Each of a robot reducer's two cranks is driven by a gear at its front end. Both gears mesh with one central pinion, and the cranks must stay exactly in phase. Annual need: 20,000.

- Pinion: 14 teeth, module 1.25, 25 degrees, shift +0.5, 20.9 mm tip diameter, at 27.5 mm centres. The gear turns 14/32 as fast.
- Crank end: ten-tooth spline, 11 mm outside; spaces have 0.8 mm root radii centred on a 10 mm circle, with flanks at 25 degrees. A drilled mark on the end face, 3.2 mm from the axis, is in line with one space.
- Circlips on the crank leave 4.15 mm between them. Their lugs reach 8.6 mm from the axis.
- Pocket: 44.5 mm diameter, 5 mm deep behind the gear's front face.
- Torque: 2.1 N m rated, 10.4 N m in an emergency stop, both ways.
- Flanks cannot be ground after hardening.
- Fitters must be able to time the gear and pull it off.

The speed ratio sets 32 teeth. Standard centres would be 28.75 mm, so a shift of -1.4 brings the pair to the 27.5 mm given. The tip diameter is 38.5 mm.

At 10.4 N m the tooth force is 10.4/0.0191 = 540 N, a load for hard teeth. The gear is 16MnCr5, turned, broached, hobbed and carburised. Since the flanks stay as the quench leaves them, each tooth is cut 0.035 mm thin to keep the mesh free.

The broached bore clears the spline by 0.012 mm on each flank, a close sliding fit. Hobbing in time with the bore gives every gear the same phase, and a drilled mark by one tooth of the bore is set to the crank's mark, so that this tooth enters the marked space.

The rim is 4.5 mm wide. A recess of 19 mm, 0.4 deep, thins the hub to 4.1 mm, which leaves 0.05 mm of float, and takes in part of the front circlip. Two M4 threads on a 25 mm circle take a puller. Two plain 3.7 mm holes share that circle.

The part in build123d (millimetres):

```python
"""Spur gear."""

import math
from build123d import *

SMALL_EDGE = 0.3
MODULE, PRESSURE_ANGLE = 1.25, 25
GEAR_TEETH, GEAR_SHIFT = 32, -1.4
BACKLASH = 0.035  # off each tooth, for the quench: the flanks stay as hobbed and hardened, as the shop has no gear grinder
GEAR_D = 38.5
GEAR_W = 4.5
GEAR_SPOT_D, GEAR_SPOT = 19, 0.4
GEAR_HOLE_CIRCLE, GEAR_HOLE_D, PULLER_THREAD = 25, 3.7, 4
GEAR_HOLE_ANGLE = -5  # plain holes, from the tooth on +X
GEAR_SPLINE_ANGLE = 7  # a groove of the splined bore, from the tooth on +X
MARK_D, MARK_ANGLE = 0.8, -54  # timing mark, from the bore's groove at GEAR_SPLINE_ANGLE
GEAR_MARK_RADIUS = 8.5
SPLINE_TEETH = 10
SPLINE_PITCH_D = 10
SPLINE_ROOT_R, SPLINE_FLANK_ANGLE = 0.8, 25
SPLINE_PLAY = 0.012  # on each flank: a close sliding fit; gears and cranks are paired by gauge after carburising, to 0.03 of play in all at most
BELOW = (Align.CENTER, Align.CENTER, Align.MAX)


def polar(radius, angle):
    return radius * math.cos(math.radians(angle)), radius * math.sin(math.radians(angle))


def chamfered(corners):
    """The (radius, z) points of a closed outline of (diameter, depth[, chamfer]) corners."""
    spots = [Vector(corner[0] / 2, -corner[1]) for corner in corners]
    points = []
    for k, corner in enumerate(corners):
        if len(corner) == 2:
            points.append(spots[k])
        else:
            points += [spots[k] + (other - spots[k]).normalized() * corner[2] for other in (spots[k - 1], spots[(k + 1) % len(spots)])]
    return [(point.X, point.Y) for point in points]


def half_section(corners):
    with BuildSketch(Plane.XZ, mode=Mode.PRIVATE) as section:
        Polygon(*chamfered(corners), align=None)
    return section.sketch


def through_hole(d, length, mouth=SMALL_EDGE):
    """A hole that is chamfered at both ends."""
    with BuildPart(mode=Mode.PRIVATE) as hole:
        revolve(half_section([(0, 0), (d + 2 * mouth, 0), (d, mouth), (d, length - mouth), (d + 2 * mouth, length), (0, length)]), Axis.Z)
    return hole.part


def spot(d):
    """A spot-drilled mark of 90 degrees."""
    with BuildPart(mode=Mode.PRIVATE) as mark:
        Cone(0, d / 2, d / 2, align=BELOW)
    return mark.part


def tooth_flank(module, teeth, shift, pressure, thinning, inner, outer):
    """(radius, half angle of the tooth) along an involute flank, from diameter inner to outer."""
    alpha = math.radians(pressure)
    base = module * teeth * math.cos(alpha) / 2
    involute = lambda a: math.tan(a) - a
    half = (math.pi / 2 + 2 * shift * math.tan(alpha) - thinning / module) / teeth + involute(alpha)
    start = max(inner / 2, base)
    radii = [start + (outer / 2 - start) * (k / 4) ** 1.5 for k in range(5)]
    return [(r, math.degrees(half - involute(math.acos(base / r)))) for r in radii]


def tooth_space(flank, teeth, root, reach):
    """The space between two teeth, centred on +X and open out to the diameter reach; its root is one arc."""
    side = [polar(r, 180 / teeth - a) for r, a in flank]
    other = [(x, -y) for x, y in side]
    with BuildSketch(mode=Mode.PRIVATE) as space:
        with BuildLine():
            Spline(*side)
            Spline(*other)
            ThreePointArc(side[0], (root / 2, 0), other[0])
            Polyline(side[-1], (reach / 2, side[-1][1]), (reach / 2, other[-1][1]), other[-1])
        make_face()
    return space.sketch


def root_diameter(module, teeth, shift):
    return module * (teeth - 2.5 + 2 * shift)


GEAR_ROOT = root_diameter(MODULE, GEAR_TEETH, GEAR_SHIFT)


def spline_flank(length, play=0.0):
    """Foot and head of the upper flank of a spline space that is centred on +X."""
    foot = Vector(SPLINE_PITCH_D / 2, 0) + Vector(polar(SPLINE_ROOT_R - play, 90 + SPLINE_FLANK_ANGLE))
    return foot, foot + Vector(polar(length, SPLINE_FLANK_ANGLE))


def spline_socket():
    """The corners of the gear's broached bore."""
    foot, head = spline_flank(0.95, SPLINE_PLAY)
    tooth = [Vector(head.X, -head.Y), Vector(foot.X, -foot.Y), foot, head]
    turned = [corner.rotate(Axis.Z, GEAR_SPLINE_ANGLE + 360 * (k + 0.5) / SPLINE_TEETH) for k in range(SPLINE_TEETH) for corner in tooth]
    return [(corner.X, corner.Y) for corner in turned]


flank = tooth_flank(MODULE, GEAR_TEETH, GEAR_SHIFT, PRESSURE_ANGLE, BACKLASH, GEAR_ROOT, GEAR_D + 0.2)
space = tooth_space(flank, GEAR_TEETH, GEAR_ROOT, GEAR_D + 1)
puller, mark = through_hole(PULLER_THREAD, GEAR_W), spot(MARK_D)
with BuildPart() as gear:
    with BuildSketch():
        Circle(GEAR_D / 2)
        with PolarLocations(0, GEAR_TEETH, 180 / GEAR_TEETH):
            add(space, mode=Mode.SUBTRACT)
        Polygon(*spline_socket(), align=None, mode=Mode.SUBTRACT)
    extrude(amount=-GEAR_W)
    Cylinder(GEAR_SPOT_D / 2, GEAR_SPOT, align=BELOW, mode=Mode.SUBTRACT)
    with PolarLocations(GEAR_HOLE_CIRCLE / 2, 2, GEAR_HOLE_ANGLE):
        Hole(GEAR_HOLE_D / 2)
    with PolarLocations(GEAR_HOLE_CIRCLE / 2, 2, GEAR_HOLE_ANGLE + 90):
        add(puller, mode=Mode.SUBTRACT)
    with Locations((*polar(GEAR_MARK_RADIUS, GEAR_SPLINE_ANGLE + MARK_ANGLE), -GEAR_SPOT)):
        add(mark, mode=Mode.SUBTRACT)

result = gear.part
```
